- Seals the filler cap of a 40 litre pesticide tank, and pushes the quarter-turn cap up into its detent.
- Filler neck: flat rim, 90 mm inside and 96 mm outside diameter.
- With the cap shut, its flat underside stands 2.8 mm above the rim.
- The cap has a locating ring 76.8 mm in diameter on its underside. The gasket must stay on it when the cap is off.
- The cap's skirt leaves 101.6 mm of room round the gasket.
- The cap turns while it presses on the gasket, several times a day.
- 50,000 a year.

The detent needs a soft spring as much as the joint needs a seal, so the ring is closed-cell foam. It is 4 mm thick and is pressed to 2.8 mm, a squeeze of 30 %. That leaves travel for the cap to be pushed down and to rise into its detent.

The bore is 76 mm. Stretched 0.8 mm over the cap's ring, the gasket holds itself there without glue and can be replaced by hand. The outside is 95.6 mm as cut and about 96.3 mm once stretched over the ring, which covers the whole rim and keeps clear of the skirt.

A flat ring of constant thickness is cut from sheet with a steel-rule die. Its resistance to the growers' chemicals has to be tested.

The model, in CadQuery:

```python
"""Cap gasket."""

import cadquery as cq

FILLER_D = 96

CAP_GASKET = (FILLER_D - 20, FILLER_D - 0.4, 4)


def make_cap_gasket():
    bore, d, thickness = CAP_GASKET
    return cq.Workplane("XY").circle(d / 2).circle(bore / 2).extrude(thickness)


result = make_cap_gasket()
```
